This is the lower half of a crawler's electronics box, splash-tight, 12 a year. The origin is midway between the axles, on the tray's underside.

**Below:** four M5 threads at (±125, ±30) hold it. Cables rise through 20 mm grommets, made for 2 mm sheet, at (12, 0), (104, −28) and (−104, 28). Two cameras hang under the floor, each by two M3 screws from above, at (169, 62) and (169, 78), and at (−169, −62) and (−169, −78).

**Around:** lifted tracks leave 300 mm of width. Their links come to 182 mm ahead and 192 mm behind at floor level.

**Inside:** two battery packs of 186 × 68 × 28 mm, two drivers of 115 × 75 × 24, a computer of 62 × 96 × 25, a board of 88 × 124, two converters of 26 × 48 × 13, a wireless adapter of 26 × 44 × 12, an inertial unit of 26 × 34 × 10 and a braking resistor of 50 × 29 × 16, all held from the floor.

**Above:** a foam seal for a 2 mm edge, 49 mm up. Four latches, at y = ±75 on the front and rear walls, use M3 screws at heights 26 and 42. They also hold down an arm.

**Rear wall:** two 16 mm panel fittings, one 12 and one 6.

The grommets and the lid seal both suit 2 mm sheet, so the tray is 2 mm 5052-H32, which folds without cracking at a 2 mm inside radius. It is 370 × 296 mm, from 190 mm behind the origin to 180 mm ahead, just inside the lifted links and tracks.

Four 49 mm walls fold up from one laser-cut blank. They meet edge to edge with small gaps at the corners, which are closed with sealant. That avoids welding, which would distort the top edge the seal sits on.

All holes are cut in the flat, the wall holes too. The floor has 3 mm holes for self-clinching studs and 4.2 mm ones for standoffs, so the contents are fixed from above and no screw heads stick out below. Only screws and cables need open holes in the floor.

Powder coating protects it outdoors, with the fitted holes masked.

The model, in CadQuery:

```python
"""Box tray. The model's origin is the middle of the tray's underside, 5 mm behind the point midway between the axles; the constants count x from that point."""

import cadquery as cq

CLEARANCE = {2: 2.4, 2.5: 2.9, 3: 3.4, 4: 4.5, 5: 5.5, 6: 6.6}
SPINE_TOP = 70
BAR = 12
TOP_BAR = (125, SPINE_TOP - BAR / 2)
BAR_HOLE_Y = 30
BOX_X, BOX_W, SHEET_T = (-190, 180), 296, 2
BOX_L, BOX_MID = BOX_X[1] - BOX_X[0], sum(BOX_X) / 2
TRAY_TOP = 119
TRAY_BEND = 2
CORNER_GAP = 0.3
LATCH_Y = 75
LATCH_SCREWS = (96, 112)
GROMMET_HOLE = 20
FLOOR_GROMMETS = [(12, 0), (104, -28), (-104, 28)]
PACK = (186, 68, 28)
PACK_AT = (74, 99)
POST_GAP = 3.5
CLAMP_ARM = 55
CLAMP_HOLES = [(x, 0) for x in (-PACK[0] / 2 - POST_GAP, PACK[0] / 2 + POST_GAP)] + [(x, y) for x in (-CLAMP_ARM, CLAMP_ARM) for y in (-PACK[1] / 2 - POST_GAP, PACK[1] / 2 + POST_GAP)]
BOARD_AT = (-47, 0)
BOARD_POSTS = [(x, y) for x in (-39, 39) for y in (-57, 57)] + [(0, -6)]
UNITS = {  # size, places, sockets (columns, rows)
    "Servo driver": ((115, 75, 24), [(-87, 104), (-87, -104)], (4, 1)),
    "Control computer": ((62, 96, 25), [(58, 0)], (2, 6)),
    "Converter": ((26, 48, 13), [(-168, 27), (-168, -27)], (1, 2)),
    "Wireless adapter": ((26, 44, 12), [(160, -25)], (1, 2)),
    "Inertial unit": ((26, 34, 10), [(104, 25)], (1, 1)),
    "Brake resistor": ((50, 29, 16), [(-122, -5)], (1, 1)),
}
UNIT_STUD_IN = 4.5
CAMERA_AT = (167, 70)
CAMERA_SCREW = (2, 8)
PANEL_Z = 95
PANEL = {"Charge socket": (-105, 16), "Main switch": (98, 16), "Antenna": (126, 6), "Vent": (-132, 12)}  # y, thread


def both(size):
    return -size, size


def channel(plane, width, length, height, radius, t=SHEET_T):
    """A flat sheet with a bend and a wall on two opposite sides."""
    w, out = width / 2, radius + t
    return (
        cq.Workplane(plane)
        .moveTo(-w, height)
        .lineTo(-w, out)
        .tangentArcPoint((-w + out, 0), relative=False)
        .lineTo(w - out, 0)
        .tangentArcPoint((w, out), relative=False)
        .lineTo(w, height)
        .lineTo(w - t, height)
        .lineTo(w - t, out)
        .tangentArcPoint((w - out, t), relative=False)
        .lineTo(-w + out, t)
        .tangentArcPoint((-w + t, out), relative=False)
        .lineTo(-w + t, height)
        .close()
        .extrude(length / 2, both=True)
    )


def fold_pan(height, radius):
    """A sheet with four walls, which meet edge to edge in the corners."""
    out = radius + SHEET_T
    inset = 2 * (SHEET_T + CORNER_GAP)
    above_bend = cq.Workplane("XY", origin=(0, 0, out))
    end_walls = above_bend.rarray(BOX_L - SHEET_T, 1, 2, 1).rect(SHEET_T, BOX_W - inset).extrude(height - out)
    side_walls = above_bend.rarray(1, BOX_W - SHEET_T, 1, 2).rect(BOX_L - inset, SHEET_T).extrude(height - out)
    return (
        channel("XZ", BOX_L, BOX_W - 2 * out, height, radius)
        .union(channel("YZ", BOX_W, BOX_L - 2 * out, height, radius))
        .union(end_walls)
        .union(side_walls)
    )


def unit_holes(size):
    return [(side * (size[0] / 2 - UNIT_STUD_IN), side * (size[1] / 2 - UNIT_STUD_IN)) for side in both(1)]


UNIT_STUDS = [(x + u, y + v) for size, places, _ in UNITS.values() for x, y in places for u, v in unit_holes(size)]
CAMERA_SCREWS = [(side * (CAMERA_AT[0] + CAMERA_SCREW[0]), side * CAMERA_AT[1] + y) for side in both(1) for y in both(CAMERA_SCREW[1])]
BOX_SCREWS = [(x, y) for x in both(TOP_BAR[0]) for y in both(BAR_HOLE_Y)]
BOARD_SCREWS = [(BOARD_AT[0] + x, BOARD_AT[1] + y) for x, y in BOARD_POSTS]
PACK_POSTS = [(PACK_AT[0] + u, y + v) for y in both(PACK_AT[1]) for u, v in CLAMP_HOLES]

floor = cq.Workplane("XY", origin=(-BOX_MID, 0, SHEET_T))
panel = cq.Workplane("YZ", origin=(-BOX_L / 2 + SHEET_T, 0, -SPINE_TOP))
front = cq.Workplane("YZ", origin=(BOX_L / 2, 0, -SPINE_TOP))

tray = fold_pan(TRAY_TOP - SPINE_TOP, TRAY_BEND)
tray = tray.copyWorkplane(floor).pushPoints(BOX_SCREWS).hole(CLEARANCE[5], SHEET_T)
tray = tray.copyWorkplane(floor).pushPoints(CAMERA_SCREWS).hole(CLEARANCE[3], SHEET_T)
tray = tray.copyWorkplane(floor).pushPoints(UNIT_STUDS + PACK_POSTS).hole(3, SHEET_T)  # self-clinching studs M3
tray = tray.copyWorkplane(floor).pushPoints(BOARD_SCREWS).hole(4.2, SHEET_T)  # self-clinching standoffs M3
tray = tray.copyWorkplane(floor).pushPoints(FLOOR_GROMMETS).hole(GROMMET_HOLE, SHEET_T)
for y, d in PANEL.values():
    tray = tray.copyWorkplane(panel).pushPoints([(y, PANEL_Z)]).hole(d + 0.2, SHEET_T)
tray = tray.copyWorkplane(front).pushPoints([(y, z) for y in both(LATCH_Y) for z in LATCH_SCREWS]).hole(CLEARANCE[3], BOX_L)

result = tray
```
